A heat press has a swinging arm, made of a beam welded to an upright sleeve. A cover is wanted round the sleeve's top, to hide the joint there and the upper part of the weld.

Sizes are from the sleeve's axis and its top end:
- Sleeve: 55 mm across.
- Beam: 12 mm thick, running forward. Its top edge has a flat seat 0.5 mm below the sleeve's end, from 41.5 to 55.5 mm in front of the axis. Nearer the sleeve it lies lower.
- A screwed cap, 62 mm across, covers the sleeve from 10 mm below its end. Lugs on the cap reach out to 70 mm, with undersides 2.5 mm above the end.
- A control box stands 50 mm to one side, and its bracket's top edge is 58 mm below the end.
- No load but a knock or a hand. Fitted from above before the cap.
- Quantity: 20,000 a year.

With no load to carry, this is a thin moulding: ABS, with a 2.5 mm wall. It needs no screws. Its top wall rests on the beam's seat, which puts its upper face 2 mm above the sleeve's end, and the cap's lugs pass 0.5 mm over it and keep it down.

A round mouth, 62.8 mm at the top, clears the cap by about 0.4 mm. Below the mouth, three ribs point at the sleeve and end about 0.3 mm from it at their tops, so the shell can't rattle far sideways. A slot in the front wall straddles the beam. It is 12.4 mm wide at the seat and widens downward, so the shroud drops on easily.

The sides swell by up to 4 mm toward the bottom, which lets the moulding leave the tool. The rim sweeps from 32 mm deep at the front to 58 mm at the rear, just above the box's bracket.

The model, in FreeCAD:

```python
"""Shroud. Heights are from its upper face, 2 mm above the sleeve's end; the beam runs toward -y."""

import math

import FreeCAD as App
import Part
from FreeCAD import Vector

SLEEVE_D = 55
BEAM_T = 12
SHROUD_WALL = 2.5
SHROUD_RIB = (1.5, 13)
SHROUD_PLAY = 0.4
SHROUD_HALF = [(23.5, -53), (34.5, -16), (34.5, 20), (17, 37.5)]
SHROUD_LEVELS = [(0, 0), (-27, 1.5), (-31, 3.3), (-60, 4)]  # height, swell
SHROUD_RIM = [(-60, -32), (-30, -45), (0, -56), (36, -58)]  # y, z
CAP_D = 62


def both_sides(half):
    """A symmetric outline from its right half."""
    return [*half, *((-x, y) for x, y in reversed(half))]


def rounded(points, radius, offset, z):
    """A closed counterclockwise outline with rounded corners, then offset outwards."""
    corners = [Vector(x, y, z) for x, y in points]
    arcs = []
    for i, corner in enumerate(corners):
        before = (corner - corners[i - 1]).normalize()
        after = (corners[(i + 1) % len(corners)] - corner).normalize()
        # outward normals of the two sides that meet here
        n1 = Vector(before.y, -before.x, 0)
        n2 = Vector(after.y, -after.x, 0)
        center = corner - (n1 + n2) * (radius / (1 + n1.dot(n2)))
        middle = (n1 + n2).normalize()
        arcs.append([center + n * (radius + offset) for n in (n1, middle, n2)])
    edges = []
    for i, arc in enumerate(arcs):
        edges.append(Part.Arc(*arc).toShape())
        edges.append(Part.LineSegment(arc[2], arcs[(i + 1) % len(arcs)][0]).toShape())
    return Part.Wire(edges)


def shroud_body(wall=0):
    outline = both_sides(SHROUD_HALF)
    sections = [rounded(outline, 10, swell - wall, min(z, -wall)) for z, swell in SHROUD_LEVELS]
    return Part.makeLoft(sections, True, True)


def shroud_underside():
    """What lies under the sweeping rim."""
    rim = [Vector(-99, y, z) for y, z in SHROUD_RIM]
    spline = Part.BSplineCurve()
    spline.interpolate(Points=rim, InitialTangent=Vector(0, 1, 0), FinalTangent=Vector(0, 1, 0))
    lines = Part.makePolygon([
        rim[-1],
        Vector(-99, 99, SHROUD_RIM[-1][1]),
        Vector(-99, 99, -99),
        Vector(-99, -99, -99),
        Vector(-99, -99, SHROUD_RIM[0][1]),
        rim[0],
    ])
    profile = Part.Wire([spline.toShape(), *lines.Edges])
    return Part.Face(profile).extrude(Vector(2 * 99, 0, 0))


def shroud_mouth():
    """The room for the cap."""
    radius = CAP_D / 2 + SHROUD_PLAY
    return Part.makeCone(radius - 0.2, radius, SHROUD_RIB[1], Vector(0, 0, -SHROUD_RIB[1]))


def rib_section(length, width, z):
    x = SLEEVE_D / 2 + SHROUD_PLAY + 0.3 + 20 / 2
    return Part.makePolygon([
        Vector(x - length / 2, -width / 2, z),
        Vector(x + length / 2, -width / 2, z),
        Vector(x + length / 2, width / 2, z),
        Vector(x - length / 2, width / 2, z),
        Vector(x - length / 2, -width / 2, z),
    ])


shroud = shroud_body().cut(shroud_body(SHROUD_WALL))

# ribs, thicker towards the top
rib_width = SHROUD_RIB[0] - 0.5
rib_growth = 2 * 60 * math.tan(math.radians(0.5))
rib = Part.makeLoft(
    [rib_section(20, rib_width, -60), rib_section(20 + rib_growth, rib_width + rib_growth, 0)],
    True,
    True,
)
rib_limit = shroud_body(1)
for turn in (0, 90, 180):
    shroud = shroud.fuse(rib.rotated(Vector(0, 0, 0), Vector(0, 0, 1), turn).common(rib_limit))

shroud = shroud.cut(shroud_underside()).cut(shroud_mouth())

slot_points = [
    Vector(x, -40, z)
    for x, z in both_sides([(BEAM_T / 2 + 3, -60), (BEAM_T / 2 + 0.2, -SHROUD_WALL)])
]
beam_slot = Part.Face(Part.makePolygon([*slot_points, slot_points[0]])).extrude(Vector(0, -30, 0))
result = shroud.cut(beam_slot).removeSplitter()
Part.show(result)
```
